This is the right-hand wall of a toy in which 46 mm balls drop through a roofed box at the back and roll into an open tray at the front. Take y from the base's front edge, heights from the tray floor, and x outward from the wall's inner face.

- Base: reaches x = 19 and y = 302. Screws of 3 mm rise 18.5 mm at x = 6, y = 30, 145 and 260.
- Roof: underside at 83, from y = 135 to 302. Dowels of 6 mm hang 19 mm down at x = 6, y = 175 and 265.
- Three cross panels end in tongues 5 mm thick and 5 mm long. Front rail: y = 15 to 20, tongue 22 high with a 3 mm root radius above it, rail 34 high. Doorway panel: y = 156 to 161, full height. Back wall: y = 280 to 285, full height.

The child reaches into the tray over this wall. It bears 109 N from the roof and a 90 N outward pull. Indoor use, with saliva and damp cloths; 20,000 a year.

One piece has to be a tall box wall and a low tray side. I make it 83 mm high under the roof and 35 mm at the tray: above the ball's centre at 23 mm, yet low enough to reach over. A 60 mm arc joins the two heights and ends 6 mm behind the roof's front edge. The front corner is rounded to 6 mm.

Birch plywood 12 mm thick leaves 3 mm of wood on each side of the 6 mm dowel holes, and 6.5 mm behind the housings. Those are 5.2 mm wide and 5.5 mm deep, so that glue has room and the panels' shoulders close. All three are routed from the inner face. The front one stops below the rail's top, which hides its round end.

Dowel holes and screw pilots are 21 mm deep, with room beyond the tips. Free edges are rounded to 1.5 mm; the top edges under the roof stay square. The wall is varnished.

CAD program (FreeCAD, mm):

```python
"""Right side. The inner face lies on x = 0."""

from math import sqrt
import FreeCAD as App
import Part
from FreeCAD import Vector

THICK, MEDIUM, THIN = 12, 9, 6
EDGE_R = 1.5
TONGUE_T, TONGUE_L = 5, 5  # rebated to this thickness, so that the fit is the same on any sheet
GLUE_LINE, GLUE_ROOM = 0.1, 0.5  # beside a tongue, and beyond its tip so that the shoulder closes
SHOULDER_R = 3  # root of a stopped tongue
LENGTH = 302
ROOF_Y = 135
LEDGE = 6  # from the ends of base and roof
WALL_H, TRAY_H = 83, 35
NOSE_R, SWEEP_R = 6, 60
RAIL_Y = 11
TENON_H = 22
DOOR_Y = 155
BACK_Y = 280
DOWEL_D = 6
DOWEL_YS = (175, 265)
WALL_BORE = 21
SCREW_YS = (30, 145, 260)
PILOT_D = 2.1
PILOT_DEPTH = 21
HOUSING_W, HOUSING_DEPTH = TONGUE_T + 2 * GLUE_LINE, TONGUE_L + GLUE_ROOM
TRAY_Y, RAMP_Y = RAIL_Y + MEDIUM, DOOR_Y + THIN
WALL_HOUSINGS = {
    "front rail": [(TRAY_Y - TONGUE_T / 2, z) for z in (0, TENON_H + SHOULDER_R)],
    "doorway panel": [(RAMP_Y - TONGUE_T / 2, z) for z in (0, WALL_H)],
    "back wall": [(BACK_Y + TONGUE_T / 2, z) for z in (0, WALL_H)],
}


def free_inside(point):
    """Whether an edge of a side wall's inner face is rounded: not where it meets the roof, the tray floor or a panel."""
    return point.y < RAIL_Y or (TRAY_H - NOSE_R < point.z < WALL_H - 1 and not DOOR_Y < point.y < BACK_Y + MEDIUM)


sweep_top = ROOF_Y + LEDGE
sweep_foot = sweep_top - sqrt(SWEEP_R**2 - (SWEEP_R - WALL_H + TRAY_H) ** 2)
rear = LENGTH - LEDGE
outline = Part.makePolygon([
    Vector(0, sweep_foot, TRAY_H),
    Vector(0, LEDGE, TRAY_H),
    Vector(0, LEDGE, 0),
    Vector(0, rear, 0),
    Vector(0, rear, WALL_H),
    Vector(0, sweep_top, WALL_H),
])
sweep_start, sweep_end = Vector(0, sweep_top, WALL_H), Vector(0, sweep_foot, TRAY_H)
sweep_centre = Vector(0, sweep_foot, TRAY_H + SWEEP_R)
to_middle = (sweep_start + sweep_end) * 0.5 - sweep_centre
sweep_middle = sweep_centre + to_middle * (SWEEP_R / to_middle.Length)
sweep = Part.Arc(sweep_start, sweep_middle, sweep_end).toShape()
side = Part.Face(Part.Wire(outline.Edges + [sweep])).extrude(Vector(THICK, 0, 0))

nose = Vector(THICK / 2, LEDGE, TRAY_H)
side = side.makeFillet(NOSE_R, [edge for edge in side.Edges if edge.CenterOfMass.isEqual(nose, 1e-4)])

r = HOUSING_W / 2
for (y, bottom), (_, top) in WALL_HOUSINGS.values():
    slot = Part.Wire([
        Part.LineSegment(Vector(0, y - r, bottom), Vector(0, y - r, top)).toShape(),
        Part.Arc(Vector(0, y - r, top), Vector(0, y, top + r), Vector(0, y + r, top)).toShape(),
        Part.LineSegment(Vector(0, y + r, top), Vector(0, y + r, bottom)).toShape(),
        Part.Arc(Vector(0, y + r, bottom), Vector(0, y, bottom - r), Vector(0, y - r, bottom)).toShape(),
    ])
    housing = Part.Face(slot).extrude(Vector(HOUSING_DEPTH, 0, 0))
    side = side.cut(housing)

inner = [edge for edge in side.Edges if abs(edge.CenterOfMass.x) < 1e-4 and free_inside(edge.CenterOfMass)]
outer = [
    edge for edge in side.Edges if abs(edge.CenterOfMass.x - THICK) < 1e-4 and edge.CenterOfMass.z < WALL_H - 1
]
side = side.makeFillet(EDGE_R, inner + outer)

dowel_holes = [
    Part.makeCylinder(DOWEL_D / 2, WALL_BORE, Vector(THICK / 2, y, WALL_H - WALL_BORE)) for y in DOWEL_YS
]
pilot_holes = [Part.makeCylinder(PILOT_D / 2, PILOT_DEPTH, Vector(THICK / 2, y, 0)) for y in SCREW_YS]

result = side.cut(dowel_holes + pilot_holes)
Part.show(result)
```
